A drum-shaped radar hangs level between a drone's rear legs, under a 16 mm round cross bar that runs parallel to the drum's axis and 77 mm above it. One hanger is needed at each flat end of the drum, 40,000 a year in all, and the same part should serve both ends. Each end has two M4-size fixing points, 36 mm above and below the axis, and at one end a cable leaves through a 16 mm hole in the centre. The radar weighs about 0.5 kg, which makes 3.7 N a hanger at 1.5 g. Spray and dust reach it, and it must not turn on the bar.

With under 4 N to carry, stiffness and a sure grip on the bar matter more than strength. A flat plate with an eye on top does both jobs, and PA6-GF30 lets me mould them in one piece.

The plate is 3 mm thick and widest, about 32 mm, at the drum's axis, where an 18 mm hole lets the cable out. At the end without a cable the hole does no harm, so one mould serves both ends. Two ribs stand 6 mm above the plate between drum and eye, since a bare 3 mm plate would let the radar swing along the bar.

The eye is 14 mm deep with a 16.2 mm bore and at least 3.1 mm of wall. A 4.3 mm hole drilled across it takes an M4 screw through the bar. That screw fixes both the angle and the place along the bar.

The model, in CadQuery:

```python
"""Radar hanger."""

import cadquery as cq

SIDES = (1, -1)
DRAFT = 1.5
BAR_D = 16
HANGER_DROP, HANGER_T, HANGER_HUB = 77, 3, 14
SCANNER_SCREW_Y = 36

CENTRE = [(0, 0)]
TEE_EAR = 3.5
HANGER_W = BAR_D + 2 * TEE_EAR
SCANNER_SCREWS = [(0, s * SCANNER_SCREW_Y) for s in SIDES]

plate_outline = (
    cq.Sketch()
    .polygon([
        (8, -44),
        (16, 0),
        (10, HANGER_DROP - 8),
        (-10, HANGER_DROP - 8),
        (-16, 0),
        (-8, -44),
        (8, -44),
    ])
    .vertices("<Y")
    .fillet(6)
    .reset()
    .vertices("<X or >X")
    .fillet(20)
    .reset()
)
hub_outline = cq.Sketch().rect(HANGER_W, HANGER_W).vertices().fillet(7).reset()

plate = cq.Workplane("XY").placeSketch(plate_outline).extrude(HANGER_T, taper=DRAFT)
hub = (
    cq.Workplane("XY", origin=(0, HANGER_DROP, 0))
    .placeSketch(hub_outline)
    .extrude(HANGER_HUB, taper=0.6)
)
hanger = plate.union(hub)

# Ribs from the plate into the hub
rib_y0, rib_y1 = 14, HANGER_DROP - 9
for s in SIDES:
    rib = (
        cq.Workplane("XY", origin=(s * 7.5, (rib_y0 + rib_y1) / 2, 2))
        .rect(2, rib_y1 - rib_y0)
        .extrude(7, taper=1)
    )
    hanger = hanger.union(rib)

# Drafted bar socket, widening upward
socket = (
    cq.Workplane("XY", origin=(0, HANGER_DROP, 0))
    .circle((BAR_D + 0.2) / 2)
    .extrude(HANGER_HUB, taper=-0.6)
)
screw_holes = cq.Workplane("XY").pushPoints(SCANNER_SCREWS).circle(4.5 / 2).extrude(HANGER_T)
centre_hole = cq.Workplane("XY").pushPoints(CENTRE).circle(18 / 2).extrude(HANGER_T)

# Cross hole through both walls of the hub
cross_hole = (
    cq.Workplane("YZ", origin=(HANGER_W / 2, HANGER_DROP, HANGER_HUB / 2))
    .circle(4.3 / 2)
    .extrude(-(HANGER_W + 1))
)

result = hanger.cut(socket).cut(screw_holes).cut(centre_hole).cut(cross_hole)
```
